A rover's platform stands 1.2 mm clear of the upright acrylic plates below it, and small brackets alone carry it and join the two at right angles. Each rover needs eight, all alike, on its left and right sides: 24,000 a year.

Distances are from the corner where the plate's face, carried up past its top edge, would meet the platform's underside.

- Platform: one M3 screw, 6.5 mm from the plate's face, driven from above. No spanner reaches its lower end.
- Plate: two M3 screws, 7 and 18 mm down, on the bracket's centreline.
- The front brackets also stop a swinging leg. Its edge arrives sloping at 17°, and passes 27.9 mm below the platform on the centreline. The slope is mirrored on the rover's other side. The force is about 63 N.
- In the other direction a tooth arrives 4.5 mm from the centreline, 17 to 25 mm down.
- Load between plate and platform: up to 60 N, up or down.
- Dry indoor use.

At 24,000 a year a progressive die pays its way: it pierces, notches, bends and parts the bracket in one run. I use 1.52 mm DC01 steel, 9 mm wide except round the platform screw, with a 0.8 mm inside bend radius, zinc plated.

The 60 N load acts 6.5 mm from the plate's face. That is 390 N mm on a 3.5 mm³ section at the bend, about 110 MPa, which mild steel carries without yielding.

The long leg is 27.9 mm and ends in a shallow point with a 17° flank each way. One flank lies flat on the leg that it stops, and the other does the same on the rover's opposite side, so one part serves both. Its straight sides, 4.5 mm from the centreline, meet the tooth.

The short leg is 11.3 mm long with 3 mm corners, and just past the bend it widens to 9.6 mm. Its 4.25 mm hole is for a self-clinching nut, pressed in after plating, so the platform screw needs no spanner. A 4.2 mm hole would be 0.05 mm too small for the usual M3 clinch nut, which also wants 4.8 mm from the hole's centre to any edge. A short leg 9 mm wide and 11 mm long would leave it 4.5 mm on three sides. The bend and the long leg stay 9 mm wide. The plate screws have 3.4 mm holes.

The part in CadQuery (millimetres):

```python
"""Angle bracket. The long leg lies on z = 0 and runs to -y; the short leg, which takes a clinch nut, stands at y = 0."""

from math import cos, radians, sin, tan
import cadquery as cq

CLINCH_HOLE, CLINCH_EDGE = 4.25, 4.8  # for the usual M3 clinch nut: its hole, and the least distance from the hole's centre to an edge
TYRE_R = 32.5
LEG_ANGLE = 45
LEG_W = 34
BOGIE_LEG = 82.5
PIVOT_X = -58
BEAM_H = 35
BOGIE_RANGE = [-28, 30]
PIVOT_Z = TYRE_R + BOGIE_LEG * sin(radians(LEG_ANGLE))
BRACKET_X = (-27, 31)  # two brackets for each of the four arm plates
BRACKET_W, BRACKET_REACH = 9, 6.5
BRACKET_T, BRACKET_BEND_R, BRACKET_END_R, BRACKET_HOLE = 1.52, 0.8, 3, 3.4
BRACKET_DROPS = (7, 18)  # side screws below the deck
BRACKET_STEP = 3  # the short leg widens here, clear of the bend
BRACKET_SLANT, BRACKET_TIP_R = LEG_ANGLE + BOGIE_RANGE[0], 1  # the long leg's pointed end lies flat on the raised middle leg
BRACKET_TIP = (LEG_W / 2 - (BRACKET_X[0] - PIVOT_X) * sin(radians(BRACKET_SLANT))) / cos(radians(BRACKET_SLANT))  # its height above the pivot
DECK_GAP = 1.2
DECK_Z = PIVOT_Z + BEAM_H + DECK_GAP  # underside
BRACKET_L = DECK_Z - PIVOT_Z - BRACKET_TIP

short_leg, rise = BRACKET_REACH + CLINCH_EDGE, BRACKET_W / 2 * tan(radians(BRACKET_SLANT))
outline = (
    cq.Workplane("XY")
    .polyline([(0, -BRACKET_L), (BRACKET_W / 2, rise - BRACKET_L), (BRACKET_W / 2, 0),
               (-BRACKET_W / 2, 0), (-BRACKET_W / 2, rise - BRACKET_L)])
    .close()
    .extrude(short_leg)
    .edges("|Z and (not (<Y or >Y))")
    .fillet(BRACKET_TIP_R)
)
bracket = (
    cq.Workplane("YZ")
    .polyline([(-BRACKET_L, 0), (0, 0), (0, short_leg), (-BRACKET_T, short_leg), (-BRACKET_T, BRACKET_T), (-BRACKET_L, BRACKET_T)])
    .close()
    .extrude(BRACKET_W / 2, both=True)
    .edges("|X and <Z and >Y")
    .fillet(BRACKET_BEND_R + BRACKET_T)
    .edges(cq.selectors.NearestToPointSelector((0, -BRACKET_T, BRACKET_T)))
    .fillet(BRACKET_BEND_R)
    .intersect(outline)
)
# wider round the clinch nut
head = cq.Workplane("XY", origin=(0, -BRACKET_T / 2, BRACKET_STEP)).rect(2 * CLINCH_EDGE, BRACKET_T).extrude(short_leg - BRACKET_STEP)
bracket = bracket.union(head).edges("|Y and >Z").fillet(BRACKET_END_R)
bracket = (
    bracket
    .copyWorkplane(cq.Workplane("XY", origin=(0, 0, BRACKET_T)))
    .pushPoints([(0, -drop) for drop in BRACKET_DROPS])
    .hole(BRACKET_HOLE)
    .copyWorkplane(cq.Workplane("XZ", origin=(0, -BRACKET_T, 0)))
    .pushPoints([(0, BRACKET_REACH)])
    .hole(CLINCH_HOLE)
)

result = bracket
```
